Line terminals in a distribution board share their housing with the neutral ones but have no disconnecting knife, so the knife's empty slot has to be closed against fingers. The slot is 12.2 mm long and 4.4 mm deep from the housing's open side, which the next terminal or an end cover closes; 11 mm below the terminal's front, and 6.2 mm from the slot's lower end, a peg 4.3 mm long stands on the slot's side wall and tapers from 2.40 to 2.33 mm. A live 230 V bar runs 22 mm below the front, nothing but a fingertip presses on the part, and 30,000 are needed a year for indoor use at -5 to 40 °C.

All this part does is close a slot over a live bar, so it should be cheap and hold without a catch of its own. It is injection moulded in flame-retardant PA6, flat enough for a tool parted in its middle with no slides.

A cover strip 12 mm long and 1.6 mm thick lies 0.2 mm below the terminal's front, with 0.1 mm of play at each end. It is 3.3 mm wide in the 4.4 mm slot, and the gaps of 0.3 and 0.8 mm beside it admit no finger.

A stem 1.6 mm wide leads down to a 5 mm boss, which is pressed onto the peg. The boss has a hexagonal hole, 2.31 mm across its flats. Only the flats are crushed, by 0.03 to 0.08 mm along the tapered peg, and the corners leave room for the displaced plastic. The boss ends 8.5 mm above the live bar.

The part in build123d (millimetres):

```python
"""Filler, drawn where it sits in the terminal: X runs up, Y forward and Z in from the housing's open side.
The terminal's front lies at Y = 32, and the slot's lower end at X = -17."""

from math import cos, radians, sin, tan
from build123d import *

CRUSH = 0.09  # by which a pin or tab is larger than its moulded hole
TERMINAL_FLOOR = 4.4
TERMINAL_H = 32
KNIFE_AXIS = (-10.8, 21)
KNIFE_PIN = 2.4
KNIFE_SLOT = (-17, -4.8)


def polar(radius, angle, about=(0, 0)):
    return about[0] + radius * cos(radians(angle)), about[1] + radius * sin(radians(angle))


def about(middle, width):
    return middle - width / 2, middle + width / 2


def wider(span, by):
    return span[0] - by, span[1] + by


def bent_line(corners, close=False):
    """Lines through (point, radius) corners, each corner rounded by its own radius."""
    points, stops = [Vector(p) for p, _ in corners], []
    for k, (point, (_, radius)) in enumerate(zip(points, corners)):
        if radius:
            back, on = (points[k - 1] - point).normalized(), (points[(k + 1) % len(points)] - point).normalized()
            half = radians(back.get_angle(on)) / 2
            crown = point + (back + on).normalized() * (radius / sin(half) - radius)
            stops.append([point + back * (radius / tan(half)), crown, point + on * (radius / tan(half))])
        else:
            stops.append([point])
    with BuildLine() as line:
        for stop, following in zip(stops, stops[1:] + stops[:close]):
            if len(stop) == 3:
                ThreePointArc(*stop)
            if (following[0] - stop[-1]).length > 1e-6:
                Line(stop[-1], following[0])
    return line.wire()


def outline(*corners):
    """A polygon; a third number rounds that corner."""
    edge = bent_line([(c[:2], c[2] if len(c) > 2 else 0) for c in corners], close=True)
    with BuildSketch() as sketch:
        make_face(edge.edges())
    return sketch.sketch


def rect(x0, x1, y0, y1, radius=0):
    return outline((x0, y0, radius), (x1, y0, radius), (x1, y1, radius), (x0, y1, radius))


def disc(at, diameter):
    with BuildSketch() as sketch:
        with Locations(tuple(at)):
            Circle(diameter / 2)
    return sketch.sketch


def hexagon(at, across):
    return outline(*[polar(across / 2 / cos(radians(30)), angle, at) for angle in range(0, 360, 60)])


def merged(*shapes, less=()):
    with BuildSketch() as sketch:
        add(list(shapes))
        if less:
            add(list(less), mode=Mode.SUBTRACT)
    return sketch.sketch


def pad(sketches, start, end, draft=0, plane=Plane.XY, mode=Mode.ADD):
    """Extrudes sketches from one level of a plane to another; with draft they narrow on the way."""
    level = plane.offset(start)
    way = level.z_dir * (1 if end > start else -1)
    faces = [level * face for sketch in (sketches if isinstance(sketches, list) else [sketches]) for face in sketch.faces()]
    faces = [face if face.normal_at().dot(way) > 0 else -face for face in faces]
    if draft:
        add([tapered(face, way * abs(end - start), draft) for face in faces], mode=mode)
    else:
        extrude(faces, amount=abs(end - start), dir=way, mode=mode)


def tapered(face, way, angle):
    with BuildPart() as prism:
        extrude(face, amount=way.length, dir=way.normalized())
        walls = [f for f in prism.faces() if abs(f.normal_at().dot(way.normalized())) < 0.5]
        draft(walls, Plane(face.center(), z_dir=way), angle)
    return prism.solid()


low, high = wider(KNIFE_SLOT, -0.1)
with BuildPart() as piece:
    pad(merged(rect(low, high, TERMINAL_H - 1.8, TERMINAL_H - 0.2), rect(*about(KNIFE_AXIS[0], 1.6), KNIFE_AXIS[1], TERMINAL_H - 1), disc(KNIFE_AXIS, 5),
               less=[hexagon(KNIFE_AXIS, KNIFE_PIN - CRUSH)]), 0.8, TERMINAL_FLOOR - 0.3)

result = piece.part
```
